Needed: a cover for the 24 GHz obstacle radar that lies across a drone's nose. It also closes the open side of the metal housing in which the radar is fixed.

Datum: the antenna's axis at the housing's open face; u rearward, v up, w along the antenna, away from the housing (mm).

- Housing outline, corners (u, v): (−65, 48), (−65, −40), (−37, −72), (21, −72), (52, −24), (52, 48), radii 8 to 14.
- M4 threads in the housing at (−50, 42), (37, 42), (−27, −66), (11, −66).
- Antenna: 24 along u by 66 along v, centred on the axis, reaching w 150.
- The nose's front wall is at u 57 to 58, and at 57.2 beside the antenna's axis.
- Behind its outline the housing runs on along the nose's flank as an arm, v −2 to 47, open on the same side. The nose, whose front corner is round, covers this arm only from about u 61.
- The radar looks forward and must see through the cover.
- Flying grit, sun, crop chemicals, hose-down.
- 3,000 a year.

Radar waves rule out metal, and sunlight points to ASA. A deep closed drum with a flange is a plain injection moulding that draws along the antenna.

The antenna's corners lie 35 mm from its axis. The drum is 94 mm across at its root and about 91 mm at its end, which leaves at least 6 mm round the corners and 9 mm beyond the antenna's tip. It passes 10 mm in front of the nose. A round wall also faces the radar evenly over a wide angle.

The wall is 3.7 mm throughout; core and outside taper together, so it stays even. The loss at 24 GHz and the joint, which has no gasket, are still to be tested.

The radar sets this thickness. Its wave is 12.5 mm long in air and about 7.4 mm in ASA (refractive index about 1.7), so 3.7 mm is half a wave, where a wall reflects least. A plain 2 mm wall would be close to a quarter of a wave, where it reflects most: about 23% at each pass, which leaves 59% of the power out and back.

The flange follows the housing's outline and is 4 mm thick, since only four screws press it down. A 1 mm fillet joins it to the drum. The closed end is rounded by 7 mm outside and 3.3 mm inside.

The housing's outline alone wouldn't close the arm. It ends at u 52 and the nose covers the arm only from about u 61, so a slot 9 mm wide and 45 mm high would let in grit and water. The flange therefore has a tongue that reaches u 55, from v −2 up to the flange's top edge at v 48. A self-adhesive strip of closed-cell foam, 6 mm thick and 4 mm wide, lies on the tongue's edge. At w 4 the nose's corner stands about 3 to 4 mm behind that edge, and squeezes the foam to about half.

The part in CadQuery (millimetres):

```python
"""Radome. The drum across the nose. Its flange lies on the radar's housing.

In the drone's own frame: x = w - 45, y = u - 405, z = v - 20."""

import math
import cadquery as cq

ROOT_FILLET = 1  # where the walls, ribs and bosses of stiff mouldings meet
CLEAR = {2.5: 2.9, 3: 3.4, 4: 4.5, 5: 5.5, 6: 6.6, 8: 9}  # clearance holes
NOSE_X = 45
RADAR_Y, RADAR_Z, RADOME_D, RADOME_END, RADOME_FLANGE = -405, -20, 92, 118, 4
HEAD_FRONT = -470
RADOME_SCREWS = [(-455, 22), (-368, 22), (-432, -86), (-394, -86)]

HEAD_PLAN = [(HEAD_FRONT, 28, 8), (HEAD_FRONT, -60, 10), (-442, -92, 8), (-384, -92, 8), (-353, -44, 14), (-353, 28, 8)]
FLANGE_PLAN = [*HEAD_PLAN[:-1], (-353, -22, 1), (-350, -22, 1), (-350, 28, 1)]  # with a tongue over the housing's arm; foam on its edge meets the nose

face, r, wall = -NOSE_X, RADOME_D / 2, 3.7  # half a wave of 24 GHz in ASA


def turned(points, radius):
    """A solid turned about the radar's axis, its far rim rounded."""
    return (
        cq.Workplane("XY", origin=(0, RADAR_Y, RADAR_Z))
        .polyline(points).close()
        .revolve(360, (0, 0, 0), (1, 0, 0))
        .faces(">X").edges().fillet(radius)
    )


flange = (
    cq.Workplane("YZ", origin=(face, 0, 0))
    .polyline([(y, z) for y, z, _ in FLANGE_PLAN]).close()
    .extrude(RADOME_FLANGE)
)
for y, z, radius in FLANGE_PLAN:
    corner = cq.selectors.NearestToPointSelector((face + RADOME_FLANGE / 2, y, z))
    flange = flange.edges("|X").edges(corner).fillet(radius)

end_r = r + 1 - (RADOME_END - face) * math.tan(math.radians(0.6))
drum = turned([(face, 0), (face, r + 1), (RADOME_END, end_r), (RADOME_END, 0)], 7)
cavity = turned(
    [(face, 0), (face, r + 1 - wall), (RADOME_END - wall, r - 0.7 - wall), (RADOME_END - wall, 0)],
    7 - wall,
)
screws = (
    cq.Workplane("YZ", origin=(face, 0, 0))
    .pushPoints(RADOME_SCREWS)
    .circle(CLEAR[4] / 2)
    .extrude(RADOME_FLANGE)
)

result = (
    flange.union(drum)
    .edges("%CIRCLE")
    .edges(cq.selectors.NearestToPointSelector((face + RADOME_FLANGE, RADAR_Y, RADAR_Z)))
    .fillet(ROOT_FILLET)
    .cut(cavity)
    .cut(screws)
)
```
